A fitter cranks this screw to drive a 125 kg circuit breaker truck 200 mm into its cubicle, in at most 25 turns. Six stiff contacts resist with 860 N. A forced crank may bring 25 N m.

Lengths count from the rear face of the bearing boss in the fixed crossbeam:

- Boss: 16 mm bore, 38 mm long toward the operator. It takes thrust on both faces.
- Ahead of it: a separate collar, 16 mm bore, 5 mm cross pin at 43.1 mm; then the crank's 12 mm square socket, from 49 mm.
- Behind: a bronze nut on the truck, 14 to 44 mm away at the start and 200 mm farther at the end. Its thread will follow yours. The truck's wall beside it has a 22 mm hole.
- At 324 mm: a 5 mm thick slide. The screw turns and passes in its 18 mm hole; the 12.4 mm slot that opens from this hole must lock the screw at the start position.
- At 382 mm: the truck's rear wall, 18 mm hole, to be passed.

Dusty rooms. Yearly need: 1,500.

The 25 turns allowed for 200 mm ask for a lead of at least 8 mm. I take a square thread of 20 mm with 10 mm lead: 20 turns, and 1 mm of air in the truck's 22 mm hole. Its lead angle of about 10° does not hold the truck by itself at low friction.

The screw is turned from C45 bar. The thread is 250 mm long and so covers the nut at both ends of the travel. Elsewhere the core is just under 16 mm, to run in the boss. A fixed 20 mm collar behind the boss takes the thrust when the truck is driven in; the pinned collar takes it on the way out.

At the crank end a 12 mm square is milled 13 mm long. At 25 N m it sees 25,000 / (0.208 × 12³) = 70 MPa in shear, which C45 carries easily.

Two flats 12 mm apart and 16 mm long give the 5 mm slide a grip. The far end is tapered, which helps it find the rear wall's hole.

The part in CadQuery (millimetres):

```python
"""Racking screw. Along z, which lies along the truck's y; the operator stands toward +z.
The boss's rear face, from which the brief counts, lies at z = 296."""

import cadquery as cq

SIDES = (1, -1)
RUN = 0.06
END_PLAY = 0.1
THROUGH = 800
PAN_T = 3
LEAD = 10
SCREW_D, SCREW_CORE_D, SCREW_TIP_D, SCREW_TIP_Y, SCREW_CONE, SCREW_END_Y = 20, 16, 4, -116, 9, 358
TIP_GROOVE_D, TIP_GROOVE_Y = 15, (-105, -104)
THREAD_Y, THREAD_TURNS, THREAD_PLAY, SQUARE, SQUARE_L = 35, 25, 0.2, 12, 13  # square thread 20 x 10
THREAD_GROOVE = LEAD / 2 + THREAD_PLAY
SCREW_BOSS_Y = (296, 334)
COLLAR_L = 10
SCREW_COLLAR_Y, COLLAR_Y = (SCREW_BOSS_Y[0] - PAN_T, SCREW_BOSS_Y[0] - END_PLAY), SCREW_BOSS_Y[1] + END_PLAY + COLLAR_L / 2
SLIDE_Y = -28
SLIDE_FLAT_L = 16
SMALL_PIN = 5


def level(z):
    return cq.Workplane("XY", origin=(0, 0, z))


def disc(diameter, z0, z1):
    return level(z0).circle(diameter / 2).extrude(z1 - z0)


def thread_turn(root_d, outer_d, width):
    """One turn of a square thread about z; its middle starts on +x at z = 0."""
    helix = cq.Wire.makeHelix(LEAD, LEAD, SCREW_D / 2)
    return (
        cq.Workplane("XZ")
        .center((root_d + outer_d) / 4, 0)
        .rect((outer_d - root_d) / 2, width)
        .sweep(cq.Workplane(obj=helix), isFrenet=True)
    )


def screw_spindle():
    """The racking screw's core, with its pointed tip and its thrust collar."""
    core = SCREW_CORE_D - RUN
    return (
        cq.Workplane("XZ")
        .polyline([(0, SCREW_TIP_Y), (SCREW_TIP_D / 2, SCREW_TIP_Y), (core / 2, SCREW_TIP_Y + SCREW_CONE), (core / 2, SCREW_END_Y), (0, SCREW_END_Y)])
        .close()
        .revolve(360, (0, 0, 0), (0, 1, 0))
        .union(disc(SCREW_D, *SCREW_COLLAR_Y))
    )


flute = thread_turn(SCREW_CORE_D + 2 * THREAD_PLAY, SCREW_D + 2, THREAD_GROOVE)
part = disc(SCREW_D, THREAD_Y, THREAD_Y + THREAD_TURNS * LEAD)
for turn in range(-1, THREAD_TURNS + 1):
    part = part.cut(flute.translate((0, 0, THREAD_Y + turn * LEAD)), clean=False)
part = part.union(screw_spindle())

tip_groove = (
    level(TIP_GROOVE_Y[0])
    .circle(SCREW_CORE_D / 2 + 1)
    .circle(TIP_GROOVE_D / 2)
    .extrude(TIP_GROOVE_Y[1] - TIP_GROOVE_Y[0])
)
part = part.cut(tip_groove)

square_end = level(SCREW_END_Y).circle(SCREW_D).rect(SQUARE, SQUARE).extrude(-SQUARE_L)
part = part.cut(square_end)

for s in SIDES:  # for the earthing slide
    flat_w = SCREW_D - SQUARE / 2
    flat = cq.Workplane("XY").box(SCREW_D, flat_w, SLIDE_FLAT_L)
    part = part.cut(flat.translate((0, s * (SQUARE / 2 + flat_w / 2), SLIDE_Y)))

cross_hole = cq.Workplane("XZ", origin=(0, 0, COLLAR_Y)).circle(SMALL_PIN / 2).extrude(THROUGH / 2, both=True)
part = part.cut(cross_hole)

result = part
```
